Between the copper wires and the earthed steel of a motor's stator slot there has to be insulation for a 400 V supply. The slot is 84.5 mm long. Measured from the motor's axis, the room for wires runs from 42.5 to 56.3 mm and widens outward from 6.1 to 9.8 mm, with 3.5 mm radii in its outer corners. A separate flat strip, 5.6 mm wide and 0.5 mm thick, closes the inner side. The slot must still hold 88 wires of 0.71 mm, which are drawn in past the sheets' sharp ends. Copper may reach 120 °C. Each motor has 24 slots, so 480,000 are needed a year.

Polyester film insulates well when thin, resists tearing as wires are drawn over it, and stands the 120 °C asked. I choose 0.35 mm. It leaves about 91 mm² of slot for 88 x 0.396 = 35 mm² of copper, so the wires go in easily.

The liner is a channel that follows the slot's two sides and floor, with its corners rounded to match, and is open toward the axis for winding. It stops at 42.5 mm, where the closing strip begins. A flat strip only butts against the liner there, which is too weak: along both inner edges the path from copper to steel is 0.35 mm, against 3 mm at the slot's ends. So I ask the strip's designer for a channel instead, of the same 0.5 mm thickness and 5.4 mm wide, to enter the liner's 5.44 mm opening. Its sides lap 3 mm inside the liner, out to 45.5 mm from the axis, and make the path 3 + 0.35 = 3.35 mm. They take 2 x 3 x 0.5 = 3 mm² of the 91, and the 88 left is still ample for the wires. Until the strip is changed the insulation stays too weak, so no liners should be made before then. At 90.5 mm the liner is 6 mm longer than the slot, so 3 mm stands out at each end. That keeps the wires off the edges of the end sheets and lengthens the path from copper to steel. The film is drawn from the reel through a former of this section and cut to length.

The model, in CadQuery:

```python
"""Slot liner."""

from math import cos, radians, tan
import cadquery as cq

SHEET_T = 0.5
SHEETS = 169
STACK_L = SHEET_T * SHEETS
SLOTS = 24
TOOTH_W = 5
SLOT_TOP = 42
SLOT_FLOOR = 56.3
SLOT_CORNER = 3.5
LINER_T = 0.35
LINER_L = STACK_L + 6
WEDGE_T = 0.5


def mirrored(half):
    """The corners of an outline that is symmetric about the x axis."""
    return [(x, -y) for x, y in half] + half[::-1]


def slope(angle):
    return tan(radians(angle))


def slot_side(x, inset=0):
    """A point on the side of a stator slot, whose teeth are parallel."""
    return x, x * slope(180 / SLOTS) - (TOOTH_W / 2 + inset) / cos(radians(180 / SLOTS))


def slot_room(inset):
    """The room in a slot below the wedge, with rounded corners at the floor."""
    corners = mirrored([slot_side(SLOT_TOP + WEDGE_T, inset), slot_side(SLOT_FLOOR - inset, inset)])
    return (
        cq.Workplane("XY")
        .polyline(corners)
        .close()
        .extrude(LINER_L / 2, both=True)
        .edges("|Z and >X")
        .fillet(SLOT_CORNER - inset)
    )


liner = slot_room(0).cut(slot_room(LINER_T))

result = liner
```
